- The child's finger presses this to switch a toy quadcopter on or off, from below.
- Heights count downward from the underside of the circuit board that holds the switch.
- Switch: body ends at 3.5 mm; plunger 3.5 mm across ends at 5 mm, moves 0.25 mm and needs 2.6 N.
- The craft's belly lies from 8.1 to 8.8 mm, with a round hole 6.2 mm across on the plunger's axis.
- The outside should be flush with the belly, and the button must not fall out through the hole.
- It goes onto the switch before the board is fitted, and must not keep the switch pressed.
- Worst push: 30 N.
- 100,000 a year.

With only 0.25 mm of travel, a hard button that touched the belly could hold the switch down. I use a soft cap in moulded TPE that hangs on the plunger alone.

Its socket is 3.2 mm across and 1 mm deep, so it stretches over the 3.5 mm plunger and grips. The outer part is 5.4 mm across, which leaves 0.4 mm all round in the hole, and ends flush with the belly. A flange 7.2 mm across cannot fall through the 6.2 mm hole. It stands 0.4 mm clear of the belly's inside.

The upper rim stays 0.5 mm below the switch body, twice the travel. A hollow in the middle leaves the pressed face 1.6 mm thick.

At 30 N the ring under the plunger sees about 5.5 MPa. The TPE will squash until the rim meets the switch body and shares the load. Whether it recovers has to be tested.

The part in CadQuery (millimetres):

```python
"""Power button. A soft cap stretched over the switch's plunger, flush with the belly. It touches neither belly nor switch body, and its flange keeps it captive.

The part is drawn with z upward from the flange's underside, which lies 7.7 below the underside of the circuit board.
BELLY and BOARD_Z count from a seam of the craft's shell, 4.2 above the underside of the circuit board."""

import cadquery as cq

WALL = 0.7
BELLY = -13
BOARD_Z = -4.2
SWITCH_H = 5
PLUNGER_D = 3.5
BUTTON_D, BUTTON_FLANGE_D = 5.4, 7.2
BUTTON_PLAY, BUTTON_SOCKET, BUTTON_GRIP = 0.4, 1, 0.3
BUTTON_Z = BELLY + WALL + BUTTON_PLAY

seat = BOARD_Z - SWITCH_H - BUTTON_Z
radius, grip, rim, face = BUTTON_D / 2, (PLUNGER_D - BUTTON_GRIP) / 2, seat + BUTTON_SOCKET, BELLY - BUTTON_Z
side = [(0, face), (radius - 0.03, face), (radius, 0), (BUTTON_FLANGE_D / 2, 0), (BUTTON_FLANGE_D / 2, 1), (radius + 0.1, 1), (radius + 0.04, rim),
        (grip + 0.25, rim), (grip, rim - 0.3), (grip, seat), (grip - 0.7, seat), (grip - 0.76, face + 1.6), (0, face + 1.6)]
button = (
    cq.Workplane("XZ")
    .polyline(side)
    .close()
    .revolve(360, (0, 0, 0), (0, 1, 0))
    .faces("<Z")
    .edges()
    .fillet(0.5)
)

result = button
```
